- Joins the rod end of an air cylinder to the boom that it lifts.
- Lugs on the boom: two plates, 6 mm thick, 40 mm apart inside, with reamed 16 mm holes.
- Rod end: a spherical eye, 16 mm bore and 21 mm wide, midway between the lugs. A loose 9 mm spacer fills each side.
- A standard 3 mm washer for 16 mm pins goes on one end.
- Load: up to 5.9 kN from the cylinder, across the pin, several hundred times a day.
- It must come out in the field with hand tools, from one side.
- Cement dust and damp.
- 300 a year.

I take the load as if it sat at the middle of the 46 mm between lug centres, which is on the safe side: 5.9 kN x 46 / 4 = 68 N m. A 16 mm round then sees 170 MPa, so C45 bar is strong enough as it comes.

The shank is 15.95 mm, a running fit in the reamed holes. A 22 mm head, 4 mm thick, stops it at one lug. At the other end a 12 mm groove takes an E-clip, so the pin comes out once the clip is levered off. No thread or split pin is needed.

Lugs, gap and washer add up to 55 mm. The groove starts at 56 mm, because welded lugs are never exactly spaced and the pin should float by 1 mm. Three millimetres of chamfered end remain beyond the groove to back the clip.

It is turned in one setup from bar, tumbled, and zinc plated against the damp.

The part in build123d (millimetres):

```python
"""Lug pin."""

from collections import namedtuple
from build123d import *

Tube = namedtuple("Tube", "w h wall")
Ring = namedtuple("Ring", "bore d width")
Pin = namedtuple("Pin", "d head grip clip play end_play")
RUNNING = 0.05  # of a pin in its bush or eye
WASHER = {10: Ring(10.5, 20, 2), 12: Ring(13, 24, 2.5), 16: Ring(17, 30, 3), 20: Ring(21, 37, 3)}  # ISO 7089
CLIP = {9: Ring(9, 18.5, 1.1), 12: Ring(12, 23, 1.3)}  # DIN 6799
LUG_T = 6
BOOM = Tube(40, 40, 3)
PIN_HEAD, PIN_END, PIN_FLOAT, CLIP_PLAY = 4, 3, 1, 0.05
LUG_PIN = Pin(16, 22, BOOM.w + 2 * LUG_T + WASHER[16].width, 12, RUNNING, PIN_FLOAT)


def half_section(*corners):
    """Half of a round piece about Z, from its corners as diameter and height; a third number chamfers the corner."""
    with BuildSketch(Plane.XZ) as section:
        with BuildLine():
            Polyline(*[(corner[0] / 2, corner[1]) for corner in corners], close=True)
        make_face()
        for d, z, size in (corner for corner in corners if len(corner) == 3):
            chamfer(section.vertices().sort_by_distance((d / 2, z, 0))[0], size)
    return section.sketch


def clip_end(pin, depth):
    """The corners of a pin's end, from a DIN 6799 groove at z = -depth downward."""
    shank, near, far = pin.d - pin.play, -depth, -depth - CLIP[pin.clip].width - CLIP_PLAY
    return [(shank, near), (pin.clip, near), (pin.clip, far), (shank, far), (shank, far - PIN_END, 1), (0, far - PIN_END)]


pin = LUG_PIN

with BuildPart() as part:
    revolve(half_section((0, PIN_HEAD), (pin.head, PIN_HEAD, 1), (pin.head, 0), (pin.d - pin.play, 0), *clip_end(pin, pin.grip + pin.end_play)), Axis.Z)

result = part.part
```
